Apples fall from a conveyor into a sheet metal chute and roll on to the bin. The chute's floor needs a lining that prevents bruises.

Datum: the outer corner of the bend that closes the upper end; x down the floor.
- Channel: 150 wide inside, sheet 2 thick, all inside bends of radius 2. The floor ends at x = 522, open.
- The floor slopes 10°.
- Apples are 60 to 100 mm and mostly about 0.2 kg. They land near x = 65 after a drop of about 0.35 m.
- They must keep rolling without help.
- Rain, juice and leaves; it is wiped down daily.
- It must stay put, and be replaceable when worn.
- One per machine, five machines a year.

The lining has to swallow the fall without throwing the fruit back, so I choose a slow, viscoelastic polyurethane foam of 90 kg/m³, 15 thick. Its skin sheds water, wipes clean and lets apples roll on 10°.

The pad is a plain rectangle cut from sheet, 518 by 146 over its coated edges, with 4 mm corners, and glued down. It starts at x = 4 and stays 2 short of each wall, so it lies flat inside the bends instead of riding up on them. It ends flush with the chute's lip, so the fruit does not roll over a bare edge. Cutting leaves all four edges, 15 high, without skin, and bare foam would soak up rain and juice there. So they get a sealing coat of flexible polyurethane, about 0.5 thick, before the pad is glued in. The foam itself is cut 0.5 smaller all round, to 517 by 145, which leaves room for the coat. The model shows the pad with its coat on.

The thickness is a risk. A 0.2 kg apple brings 0.7 J (0.2 × 9.81 × 0.35), and at its slow stiffness the foam takes only about 0.3 J in the first 10 mm. A 100 mm apple weighs about 0.4 kg and brings 1.4 J (0.4 × 9.81 × 0.35). I count on the foam stiffening under a fast blow. Drop tests must show that, with the largest apples too, or the pad grows thicker.

The part in FreeCAD (millimetres):

```python
"""Chute pad. x runs down the floor from the pad's upper end, which lies at x = 4 from the brief's datum; z = 0 is the glued face, on the floor's upper side."""

import math

import FreeCAD as App
import Part
from FreeCAD import Vector

HALF = 375
THIN_T = 3
SLOPE = 25
BRACE_T = 10
BIN_L = 1160
BIN_Y = 2630
BIN_MIDDLE = BIN_Y + BIN_L / 2
BELT_ROOM = 110
CENTRES = 2300
STAND_OFF, CONVEYOR_Y = 25, 600
SIDE_OUT = BELT_ROOM / 2 + THIN_T
CONVEYOR_X = -(HALF + BRACE_T + STAND_OFF + SIDE_OUT)
CHUTE_W = 150
CHUTE_SLOPE = 10
CHUTE_BACK = 65
PAD_T = 15
CASCADE_X = (-297, -33)


def block(xs, ys, zs, r):
    """A box between limits, with the edges along z rounded."""
    box = Part.makeBox(xs[1] - xs[0], ys[1] - ys[0], zs[1] - zs[0], Vector(xs[0], ys[0], zs[0]))
    return box.makeFillet(r, [e for e in box.Edges if e.BoundBox.ZLength > (zs[1] - zs[0]) / 2])


GUARD_T = 2
GUARD_R = 2
HOOD_BACK = 190
SLEEVE_FRONT = 70
SLEEVE_BACK = HOOD_BACK - 4
CHUTE_RUN = Vector(-CONVEYOR_X, BIN_MIDDLE - CONVEYOR_Y - CENTRES * math.cos(math.radians(SLOPE)) - (SLEEVE_FRONT + SLEEVE_BACK) / 2, 0)
CHUTE_FROM = -CHUTE_RUN.Length - CHUTE_BACK
CHUTE_LONG = round((sum(CASCADE_X) / 2 - CHUTE_FROM) / math.cos(math.radians(CHUTE_SLOPE)))
long = CHUTE_LONG - GUARD_T - GUARD_R

# The outline includes the edges' sealing coat: the foam itself is cut 0.5 smaller all round
result = block((0, long), (GUARD_R - CHUTE_W / 2, CHUTE_W / 2 - GUARD_R), (0, PAD_T), 4)
Part.show(result)
```
